A remotely driven tracked vehicle needs a floor for its electronics that closes the gap between its box hull and a removable shell; 40 are needed a year. From the vehicle's centre (x across, y rearward), the hull walls stand at x ±175.2 with M5 threads at y ±100, ±290 and ±390, six M6 lid posts stand at x ±195, y −330, −100 and 290, and the shell's inside is 484 wide and 898 long, swelling to 524 over the middle 340 and narrowing to 406 at the rear, with a glued rubber strip to wipe it. Upright motors 60 across pass through at (0, ±250), and motors lying at y ±340 push plugs up through it within x ±140; it carries thirteen units on M4 screws, 3.4 kg in all, and a board on four M3 screws at ±55, ±35 round (95, −60), with mud thrown up from below.

Everything mounts on one level, so this is a flat 3.04 mm sheet of 6061, laser-cut with no bends. Its edge stays 4 mm inside the shell, so the shell drops over it freely and the rubber strip closes the gap.

Two windows, 328 × 220 mm with 15 mm corners, let the upright motors and the plugs through. They leave a band 400 mm long in the middle for the electronics, and the swellings at the sides give room for bus bars outside the hull walls.

Twelve 5.5 mm holes take the wall screws and six 6.6 mm holes the posts. The posts stand 15 mm outside the hull's faces, so the heads of their screws hang clear of its walls. A 3 mm sheet would hold only four turns of an M4 thread, so the units get 26 holes of 5.4 mm for clinch nuts. The board has four 3.4 mm holes.

The model, in OpenSCAD:

```openscad
// Sill. Closes the shell over the tracks, and carries the electronics

$fn = 96;

PLATE = 9.53;
SHEET = 3.04;
HULL_X = 180;
SHELL_X = 245;
SHELL_Y = 452;
SHELL_WALL = 3;
SHELL_EDGE = 14;
SHELL_TAPER_Y = 340;
SHELL_REAR_X = 205;
BULGE = 20;
BULGE_Y = 195;
CLINCH_HOLE = 5.4;
CLEAR_3 = 3.4;
CLEAR_5 = 5.5;
CLEAR_6 = 6.6;

WALL_X = HULL_X - PLATE / 2;
SILL_SCREWS_Y = [-390, -290, -100, 100, 290, 390];
POST_X = 195;
CROSS_RIBS_AT = [-100, 290];
POSTS = [for (s = [-1, 1], y = concat([-330], CROSS_RIBS_AT)) [s * POST_X, y]];
SILL_GAP = 4;

// Places, length, angle
MODULES = [
    [[for (y = [-160, 160], x = [-85, 85]) [x, y]], 100, 0],  // Servo drive
    [[[-85, -55]], 140, 0],   // Arm drive
    [[[-125, 55]], 56, 0],    // Contactor
    [[[-30, 55]], 56, 0],     // Battery plug
    [[[-60, 104]], 56, 0],    // Fuse block
    [[[105, 35]], 70, 0],     // Converter
    [[[105, 95]], 100, 0],    // Radio
    [[[-211, 50]], 120, 90],  // Branch fuses
    [[[211, 50]], 120, 90],   // Minus bar
    [[[0, -160]], 44, 90],    // Harness block
];
BOARD_AT = [95, -60];
BOARD_HOLES = corners(55, 35);

function polar(r, angle, centre = [0, 0]) = centre + r * [cos(angle), sin(angle)];

function bolt_circle(d, count, start = 0, centre = [0, 0]) =
    [for (k = [0 : count - 1]) polar(d / 2, start + 360 * k / count, centre)];

function corners(a, b, centre = [0, 0]) =
    [for (i = [-1, 1], j = [-1, 1]) centre + [i * a, j * b]];

function xy(p) = [p[0], p[1]];
function unit(v) = v / norm(v);

// The arc of radius r that rounds corner p between its neighbours a and b.
function corner_arc(a, p, b, r) =
    r == 0 ? [p] :
    let (
        u = unit(a - p),
        v = unit(b - p),
        half = acos(u * v) / 2,
        centre = p + unit(u + v) * r / sin(half),
        from = p + u * r / tan(half) - centre,
        start = atan2(from[1], from[0]),
        turn = 180 - 2 * half,
        n = ceil($fn * turn / 360)
    )
    [for (k = [0 : n]) polar(r, start + turn * k / n, centre)];

// A convex, counterclockwise polygon whose corners [x, y, radius] are rounded.
module rounded(points) {
    n = len(points);
    polygon([
        for (i = [0 : n - 1])
            each corner_arc(xy(points[(i + n - 1) % n]), xy(points[i]),
                            xy(points[(i + 1) % n]), points[i][2])
    ]);
}

module oblong(x0, x1, y0, y1, radius) {
    translate([x0 + radius, y0 + radius])
        offset(r = radius)
            square([x1 - x0 - 2 * radius, y1 - y0 - 2 * radius]);
}

module holes(points, d) {
    for (p = points)
        translate(p) circle(d = d);
}

function shell_plan(inset) =
    let (x = SHELL_X - inset, y = SHELL_Y - inset)
    [
        [-x, -y, 18],
        [x, -y, 18],
        [x, SHELL_TAPER_Y - inset / 5, 40],
        [SHELL_REAR_X - 0.7 * inset, y, 24],
        [0.7 * inset - SHELL_REAR_X, y, 24],
        [-x, SHELL_TAPER_Y - inset / 5, 40],
    ];

module bulge_plan(inset, out, radius) {
    x0 = SHELL_X - 20;
    y0 = BULGE_Y + 20 - 1.4 * inset;
    x1 = SHELL_X + out - inset;
    y1 = BULGE_Y - out - 0.4 * inset;
    right = [[x0, -y0, 0], [x1, -y1, radius], [x1, y1, radius], [x0, y0, 0]];
    rounded(concat(right, [for (p = right) [-p[0], -p[1], p[2]]]));
}

// The shell's inside at the sill, less a gap.
module shell_foot(gap) {
    inset = SHELL_WALL + gap;
    rounded([for (p = shell_plan(inset)) [p[0], p[1], max(p[2] - inset, 2)]]);
    bulge_plan(inset, BULGE, SHELL_EDGE + 6 - inset);
}

function module_screws(at, length, angle = 0) = bolt_circle(length + 12, 2, angle, at);

linear_extrude(SHEET)
    difference() {
        shell_foot(SILL_GAP);
        for (s = [0, 1])
            mirror([0, s]) oblong(-164, 164, 200, 420, 15);
        holes([for (s = [-1, 1], y = SILL_SCREWS_Y) [s * WALL_X, y]], CLEAR_5);
        holes(POSTS, CLEAR_6);
        for (m = MODULES, at = m[0])
            holes(module_screws(at, m[1], m[2]), CLINCH_HOLE);
        holes([for (p = BOARD_HOLES) BOARD_AT + p], CLEAR_3);
    }
```
